A moving contact arm carries the hot side of a protected outlet, 15 A, from the board through a sensing core to two fixed contacts. Measured from the body's centre, Z from its back, in mm: the core's bore is 7.6 wide about X 0, Y -21.5, from Z 4.8 to 15.5, with a dividing wall to X 0.6; the board below it spans Z 3.6 to 4.8. The fixed contacts face backwards at Z 17.3, at X 5.9, Y -1.9 and 6.1; the arm's own tips are 1.5 high with 2.5 shanks. A lifter's ridge at Y 2.1 rises 1.5 to Z 15.5 to shut both, and when it drops the arm must follow and open each by at least 1. A supply terminal's screw reaches X 8.6 at Y -19.5, and its clamp X 9.1 up to Z 16.3; neither may touch it. Yearly quantity is 2,000,000.

Conductor and spring in one piece means hard-rolled copper strip (C15100), 0.3 mm thick and stamped. The lift of 1.5 mm alone strains the root by 1.5 x 0.3 x 1.5 / 21.1² = 0.15 %, which soft copper would not spring back from.

The leg is 5 mm wide, or 1.5 mm², and passes the core 1.25 mm from the dividing wall into the board. The root keeps that width and ends at X 7.8, clear of the supply terminal. Further on, the blade widens to 5.4 mm.

The bend is at Y -14, about a quarter of the way from the leg to the lifter, so that the flexed blade arrives nearly level and rocks on the ridge midway between its tips. At rest the blade hangs 5.3° down, which opens the contacts by 1.1 and 1.9 mm. The lift turns it back by 1.5 x 1.5 / 21.1 = 0.107 rad, or 6.1°, so it arrives 0.8° past level: the far tip touches about 0.1 mm ahead of the near one, and the blade must rock to shut both.

The weak spot is the first rivet hole. It leaves only 0.84 mm² beside it, and the rivet has to bridge the rest.

CAD program (FreeCAD, mm):

```python
"""Hot arm. Its leg runs through the cores, and its blade is sprung open. The bend lies a quarter of the way from the root to the lifter,
so the flexed blade arrives nearly level, rocks on the ridge and shares the lifter's force between its tips"""

import FreeCAD as App
import Part
from FreeCAD import Vector
from math import atan, cos, sin

BAND_Y = 2.1
BOARD_Z = 3.6
PIN_END_Z = BOARD_Z - 1
CORE_Y = -21.5
ARM_T = 0.3
ARM_X = 5.9
ARM_W = 5.4
ARM_Z = 15.5
ARM_BEND_Y = -14
LEG_X, LEG_W, ROOT_X = 2, 5, 5.3
TIP_H = 1.5
TIP_HOLE = 2.6
FACE_TIP_Y, LOAD_TIP_Y = BAND_Y - 4, BAND_Y + 4
FIXED_Z = ARM_Z + ARM_T + 2 * TIP_H  # underside of the pieces that carry the fixed tips
LIFT = 1.5
ARM_DROP = atan(LIFT / (BAND_Y - ARM_BEND_Y))
LIFTER_Z = 12.2


def span(middle, half):
    return middle - half, middle + half


def line(start, end):
    return Part.LineSegment(start, end).toShape()


def arc(start, middle, end):
    return Part.Arc(start, middle, end).toShape()


z, reach, (back, front) = ARM_Z + ARM_T / 2, LOAD_TIP_Y + ARM_W / 2 - ARM_BEND_Y, span(CORE_Y, LEG_W / 2)
end = (ARM_BEND_Y + reach * cos(ARM_DROP), z - reach * sin(ARM_DROP))
root, blade = span(ROOT_X, LEG_W / 2), span(ARM_X, ARM_W / 2)
top, bottom = ARM_Z + ARM_T, ARM_Z
end_y, end_z = ARM_T / 2 * sin(ARM_DROP), ARM_T / 2 * cos(ARM_DROP)

# Root and blade, bent down towards the lifter
inner_r, outer_r = 4 * ARM_T, 5 * ARM_T
bend_y, bend_z = ARM_BEND_Y - (inner_r + ARM_T / 2) * sin(ARM_DROP) / (1 + cos(ARM_DROP)), bottom - inner_r


def bend_point(radius, angle):
    return Vector(root[0], bend_y + radius * sin(angle), bend_z + radius * cos(angle))


inner = [bend_point(inner_r, angle) for angle in (0, ARM_DROP / 2, ARM_DROP)]
outer = [bend_point(outer_r, angle) for angle in (ARM_DROP, ARM_DROP / 2, 0)]
back_bottom, back_top = Vector(root[0], back, bottom), Vector(root[0], back, top)
end_bottom = Vector(root[0], end[0] - end_y, end[1] - end_z)
end_top = Vector(root[0], end[0] + end_y, end[1] + end_z)
profile = Part.Wire([
    line(back_bottom, inner[0]),
    arc(*inner),
    line(inner[2], end_bottom),
    line(end_bottom, end_top),
    line(end_top, outer[0]),
    arc(*outer),
    line(outer[2], back_top),
    line(back_top, back_bottom),
])
arm = Part.Face(profile).extrude(Vector(blade[1] - root[0], 0, 0))

# The root is set inward, clear of the line terminal's clamp, which would bypass the cores
outline = [
    (root[0], back), (root[1], back), (root[1], -10), (blade[1], -7),
    (blade[1], 10), (blade[0], 10), (blade[0], -7), (root[0], -10), (root[0], back),
]
plan = Part.Face(Part.makePolygon([Vector(x, y, LIFTER_Z) for x, y in outline]))
arm = arm.common(plan.extrude(Vector(0, 0, FIXED_Z - LIFTER_Z)))

# Leg
outside, inside = span(LEG_X, ARM_T / 2)
corner = Vector(outside + 3 * ARM_T, front, top - 3 * ARM_T)
diagonal = Vector(-sin(atan(1)), 0, cos(atan(1)))
root_top, root_bottom = Vector(ROOT_X, front, top), Vector(ROOT_X, front, bottom)
outer_top, outer_side = Vector(corner.x, front, top), Vector(outside, front, corner.z)
inner_top, inner_side = Vector(corner.x, front, bottom), Vector(inside, front, corner.z)
pin_outside, pin_inside = Vector(outside, front, PIN_END_Z), Vector(inside, front, PIN_END_Z)
profile = Part.Wire([
    line(root_top, outer_top),
    arc(outer_top, corner + diagonal * (3 * ARM_T), outer_side),
    line(outer_side, pin_outside),
    line(pin_outside, pin_inside),
    line(pin_inside, inner_side),
    arc(inner_side, corner + diagonal * (2 * ARM_T), inner_top),
    line(inner_top, root_bottom),
    line(root_bottom, root_top),
])
leg = Part.Face(profile).extrude(Vector(0, -LEG_W, 0))
arm = arm.fuse(leg).removeSplitter()

# Seats of the moving tips on the open arm
along, normal = Vector(0, cos(ARM_DROP), -sin(ARM_DROP)), Vector(0, sin(ARM_DROP), cos(ARM_DROP))
tip_holes = [
    Part.makeCylinder(TIP_HOLE / 2, 2, Vector(ARM_X, ARM_BEND_Y, z) + along * (tip_y - ARM_BEND_Y) - normal, normal)
    for tip_y in (FACE_TIP_Y, LOAD_TIP_Y)
]
result = arm.cut(tip_holes)
Part.show(result)
```
